- The fixed half of a pedal's binding: it holds the cleat's nose, carries the cleat, and bears the hinged jaw that holds the tail.
- Datum: spindle axis, middle of the pedal; x to the rear, z up.
- Body: seats at z 7.5, M4 holes at x ±10.25, y ±21, for countersunk screws with small 6.2 mm heads; saddles under the load at x 0, top at z 9. Its barrel rises between the seats.
- Cleat: round nose post, front at x -17.7, with wings to hold down under z 15.5. On release its tail must be lifted out.
- Jaw: 4.3 mm pin at x 17.7, z -0.5; legs 29.5 mm apart outside. It needs a stop when shut, at x 13.2, and one when 12.5 degrees open.
- Two springs each push forward and up with 310 N at x 10.5, z -3.5.
- Loads: 900 N down on the rails or on the hook, 300 N up at the jaw.
- Steel cleats, grit, salt.
- 100,000 a year.

Hook, rails and pin ears can all come from one strip, which a progressive die makes quickly at 100,000 a year. I take 2 mm 16MnCr5: it bends soft, with 3 mm inside radii, and is then case-hardened against the cleat and plated.

The middle is open for barrel and jaw. In front, two 45 degree bends on each side lift the hook to z 17.5. Each rail has a hump 1.5 mm high that rests on the body's saddle, so the cleat's load goes straight down. Four ears take the countersunk screws.

At the rear, ears bend down for the pin, with 4.5 mm holes drilled after bending so that they line up. A tab on each ear takes a spring's leg and stops the open jaw. Two ramps at 35 degrees lift the cleat out and stop the closed jaw.

The weak place is beside the front screws: I estimate 800 MPa at 900 N, close to the hardened core's yield, so this needs a load test.

CAD program (CadQuery, mm):

```python
"""Frame."""

import cadquery as cq
from math import cos, radians, sin

SEAT_Z = 7.5
SCREW_X = 10.25
SCREW_Y = 21
SHEET, BEND_R, K_FACTOR = 2, 3, 0.43
PIN_X, PIN_Z, PIN_HOLE, EYE_R = 17.7, -0.5, 4.5, 4.3


def allowance(angle):
    return radians(abs(angle)) * (BEND_R + K_FACTOR * SHEET)


def polar(r, angle):
    return r * cos(radians(angle)), r * sin(radians(angle))


HOOK_Z, HOOK_FRONT, HOOK_NOTCH, HOOK_SLOPE, FOOT_Y = 17.5, -22.2, -17.7, 45, 15.1
RAIL_Y, RAIL_W, EAR_R, FRAME_END = 14.3, 3.9, 4, 22
EAR_Y, CORNER_Y = 20, 22.4
HUMP_TOP, HUMP_SLOPE = 2, 24
RAMP_X, RAMP_Y, RAMP_L, RAMP_SLOPE = 8.6, (12, 14.5), 2.1, 35  # release ramps, which also stop the closed jaw
TAB_X, TAB_Z, TAB_L = 13.5, (-3.5, 0.5), 2.6  # the tabs that take the springs and stop the open jaw
CLEARANCE_HOLE, COUNTERSINK_D = 4.3, 6.6
MID_R = BEND_R + SHEET / 2
FRAME_Z, EYE_Z = SEAT_Z + SHEET, PIN_Z - EYE_R
HOOK_RISE, HOOK_RUN = polar(2 * MID_R, HOOK_SLOPE)
FLANK = (HOOK_Z - FRAME_Z - 2 * MID_R + HOOK_RISE) / polar(1, HOOK_SLOPE)[1]
HOOK_FLAT = FOOT_Y - HOOK_RUN - polar(FLANK, HOOK_SLOPE)[0]
FOOT = HOOK_FLAT + allowance(HOOK_SLOPE) + FLANK
HUMP_X = HUMP_TOP / 2 + polar(2 * MID_R, HUMP_SLOPE)[1] + polar(SHEET, HUMP_SLOPE)[0]
HUMP_STEP = allowance(HUMP_SLOPE) + SHEET
HUMP_END = -HUMP_X + 2 * HUMP_STEP + HUMP_TOP + 2 * allowance(HUMP_SLOPE)
RAMP_END = RAMP_X + allowance(RAMP_SLOPE) + RAMP_L
TAB_END = TAB_X - allowance(90) - TAB_L


def side(x, y, *radius):
    """Where a point of the frame's side lies in the flat blank."""
    return x + (HUMP_END - HUMP_X) * (x > 0), y - FOOT_Y + FOOT + allowance(HOOK_SLOPE), *radius


def ear(x, z, *radius):
    """Where a point of the pin ear lies in the flat blank."""
    return side(x, EAR_Y - allowance(90) - (SEAT_Z - BEND_R - z), *radius)


def rail_bend(x, angle):
    return (x, side(0, RAIL_Y + RAIL_W + 1)[1]), (x, side(0, RAIL_Y - 1)[1]), angle


FRAME_OUTER = [(HOOK_FRONT, 0), (HOOK_FRONT, 2.2, 10), side(-16.9, FOOT_Y), side(-12.95, SCREW_Y + EAR_R, 3.9),
               side(EAR_R - SCREW_X, SCREW_Y + EAR_R, 3.9), side(EAR_R - SCREW_X, RAIL_Y + RAIL_W, 0.5),
               side(SCREW_X - EAR_R, RAIL_Y + RAIL_W, 0.5), side(SCREW_X - EAR_R, SCREW_Y + EAR_R, 3.9),
               side(14, SCREW_Y + EAR_R, 12), side(FRAME_END, CORNER_Y, 2.5)]
FRAME_INNER = [ear(FRAME_END, EYE_Z, 4.2), ear(TAB_X + 1.6, EYE_Z, 1), ear(TAB_X + 0.4, TAB_Z[0], 0.8),
               ear(TAB_END, TAB_Z[0], 1), ear(TAB_END, TAB_Z[1], 1), ear(TAB_X + 0.2, TAB_Z[1], 0.3),
               ear(15.1, 2.5, 2), side(15.8, EAR_Y + 0.2, 0.95), side(13.7, EAR_Y + 0.2, 0.95), side(13.3, 16.5, 1), side(8, 16.5, 0.9),
               side(8, RAMP_Y[1], 0.9), side(RAMP_END, RAMP_Y[1], 0.5), side(RAMP_END, RAMP_Y[0], 1), side(6.5, RAMP_Y[0], 1.5),
               side(6.5, RAIL_Y, 0.4), side(-6.5, RAIL_Y, 1), side(-10, 16.7, 1.1), (-11, 10.5, 2.5), (-15.7, 7.6, 1.2),
               (-15.7, 3.3, 1), (HOOK_NOTCH, 1.7, 3), (HOOK_NOTCH, 0)]
FRAME_BENDS = [((-23, HOOK_FLAT), (-14, HOOK_FLAT), -HOOK_SLOPE), ((-19, FOOT), (-9, FOOT), HOOK_SLOPE),
               rail_bend(-HUMP_X, HUMP_SLOPE), rail_bend(HUMP_STEP - HUMP_X, -HUMP_SLOPE),
               rail_bend(HUMP_END - HUMP_STEP - allowance(HUMP_SLOPE), -HUMP_SLOPE),
               rail_bend(HUMP_END - allowance(HUMP_SLOPE), HUMP_SLOPE),
               (side(RAMP_X, RAMP_Y[1] + 0.5), side(RAMP_X, RAMP_Y[0] - 0.5), RAMP_SLOPE),
               (side(FRAME_END + 0.5, EAR_Y), side(14.9, EAR_Y), -90),
               (ear(TAB_X, TAB_Z[0] - 0.5), ear(TAB_X, TAB_Z[1] + 0.5), 90)]


def outline(corners):
    """A face through corners (x, y) or (x, y, radius)."""
    points = [cq.Vector(c[0], c[1], 0) for c in corners]
    face = cq.Face.makeFromWires(cq.Wire.makePolygon(points, close=True))
    for x, y, radius in (c for c in corners if len(c) > 2):
        corner = min(face.Vertices(), key=lambda v: (v.Center() - cq.Vector(x, y, 0)).Length)
        face = face.fillet2D(radius, [corner])
    return face


def folded(corners, bends):
    """A sheet blank, bent: each bend starts at its line and turns what lies to the left of it up by its angle."""
    part = cq.Solid.extrudeLinear(outline(corners), cq.Vector(0, 0, SHEET))
    for a, b, angle in reversed(bends):
        start = cq.Vector(a[0], a[1], 0)
        run = cq.Vector(b[0], b[1], 0) - start
        line = cq.Location(cq.Plane(start, run, cq.Vector(0, 0, 1)))
        length, width = run.Length, allowance(angle)
        part, zone = part.moved(line.inverse), cq.Solid.makeBox(length, width, SHEET)
        strip = part.intersect(zone).Solids()[0]
        axis_z = SHEET + BEND_R if angle > 0 else -BEND_R
        axis = cq.Vector(0, 0, axis_z), cq.Vector(1, 0, axis_z)
        wall = cq.Workplane(obj=zone).faces("<Y").val()
        sections = [strip.intersect(wall.translate(cq.Vector(0, width * k / 4, 0))).Faces()[0] for k in range(5)]
        end = cq.Vertex.makeVertex(*sections[-1].Center().toTuple())
        flange, rest = sorted(part.cut(zone).Solids(), key=lambda s: s.distance(end))
        if abs(strip.Volume() - sections[0].Area() * width) < 1e-4:
            bend = cq.Solid.revolve(sections[0], angle, *axis)
        else:  # the strip tapers through the bend
            bend = cq.Solid.makeLoft([section.outerWire().translate(cq.Vector(0, -width * k / 4, 0)).rotate(*axis, angle * k / 4)
                                      for k, section in enumerate(sections)])
        flange = flange.translate(cq.Vector(0, -width, 0)).rotate(*axis, angle)
        part = rest.fuse(bend).fuse(flange).clean().moved(line)
    return part


frame = (
    cq.Workplane(obj=folded(FRAME_OUTER + FRAME_INNER, FRAME_BENDS))
    .translate((0, 0, HOOK_Z - SHEET))
    .mirror("XZ", union=True)
)
frame = (
    frame.copyWorkplane(cq.Workplane("XY", origin=(0, 0, FRAME_Z)))
    .rarray(2 * SCREW_X, 2 * SCREW_Y, 2, 2)
    .cskHole(CLEARANCE_HOLE, COUNTERSINK_D, 90, SHEET)
)
pin_hole = cq.Workplane("XZ").center(PIN_X, PIN_Z).circle(PIN_HOLE / 2).extrude(CORNER_Y, both=True)

result = frame.cut(pin_hole)
```
